Joins a 240 g air gripper to a machine's tool holder. Datum: the gripper's rear face, z toward the holder.

- Gripper side: aluminium face 34 x 22, with M4 threads at (13, 7) and (-13, -7), 9 mm deep, for M4 x 12 bolts with 1.2 mm spring washers.
- Centring: an 18 mm bore in that face, its mouth tapered for 0.8 mm. A circlip starts 2.3 mm inside.
- Nothing may stand above or below the 22 mm height.
- Holder side: male M6 x 1 shank with a 9 mm shoulder, 32 mm long beyond the shoulder, the last 20 mm threaded. The holder's mouth is chamfered.
- Worst load: an 80 N knock across the jaw tips, up to 102 mm ahead of the datum, which must not bend the shank.
- Keep the shoulder within 12 mm of the datum.
- 400 a year, indoors.

The knock sizes this part. With the shoulder 9 mm behind the datum, the moment there is 80 x 111 = 8,880 N mm, and a 6 mm shank sees 8,880/21.2 = 419 MPa. Mild steel would bend, so it is 42CrMo4, bought quenched and tempered, with a 0.5 mm fillet at the shank's root.

Flange, boss, shoulder and shank are turned in one piece from bar, which keeps them on one axis and avoids a joint where the moment is greatest. The disc is 40 mm in diameter and 3.5 thick, milled to 22 across flats to lie flush with the gripper. It is then blackened.

A pilot of 17.96 x 1.8 enters the bore and stops 0.5 mm short of the circlip. Past the tapered mouth it centres over only 0.7 mm, and the bolts do the holding. There are four 4.5 mm holes; two stay empty. The bolts reach 7.3 mm into the aluminium.

The model, in build123d:

```python
"""Shank flange."""

from build123d import *

BODY_H = 22
BOLT_X, BOLT_Z = 13, 7  # four holes; the gripper has threads behind two of them, on one diagonal
SEAT_D = 18
FIT = 0.04  # clearance in diameter, taken off the pilot
CHAMFER = 0.3
FLANGE_D, FLANGE_T, FLANGE_CHAMFER = 40, 3.5, 0.5
FLANGE_HOLE_D = 4.5
BOSS_D, BOSS_L = 18, 2
SHOULDER_D, SHOULDER_L = 9, 3.5
BOSS_TOP = FLANGE_T + BOSS_L
SHOULDER_TOP = BOSS_TOP + SHOULDER_L
SHANK_D = 6
SHANK_END = 41
SHANK_ROOT_R, SHANK_CHAMFER = 0.5, 0.7
PILOT_L = 1.8
UP = (Align.CENTER, Align.CENTER, Align.MIN)
DOWN = (Align.CENTER, Align.CENTER, Align.MAX)


def rim(part, d, z):
    """The circular edge of that diameter at that height."""
    return [e for e in part.edges().filter_by(GeomType.CIRCLE) if abs(e.radius - d / 2) < 1e-4 and abs(e.arc_center.Z - z) < 1e-4]


pilot = SEAT_D - FIT
with BuildPart() as flange:
    Cylinder(FLANGE_D / 2, FLANGE_T, align=UP)
    Cylinder(BOSS_D / 2, BOSS_TOP, align=UP)
    Cylinder(SHOULDER_D / 2, SHOULDER_TOP, align=UP)
    Cylinder(SHANK_D / 2, SHANK_END, align=UP)
    Cylinder(pilot / 2, PILOT_L, align=DOWN)
    fillet(rim(flange, SHANK_D, SHOULDER_TOP) + rim(flange, SHOULDER_D, BOSS_TOP) + rim(flange, BOSS_D, FLANGE_T), SHANK_ROOT_R)
    chamfer(rim(flange, FLANGE_D, FLANGE_T), FLANGE_CHAMFER)
    chamfer(rim(flange, SHANK_D, SHANK_END), SHANK_CHAMFER)
    chamfer(rim(flange, SHOULDER_D, SHOULDER_TOP) + rim(flange, BOSS_D, BOSS_TOP) + rim(flange, pilot, -PILOT_L), CHAMFER)
    Box(2 * FLANGE_D, BODY_H, 3 * SHANK_END, mode=Mode.INTERSECT)  # flats, flush with the body
    with GridLocations(2 * BOLT_X, 2 * BOLT_Z, 2, 2):
        Hole(FLANGE_HOLE_D / 2)

result = flange.part
```
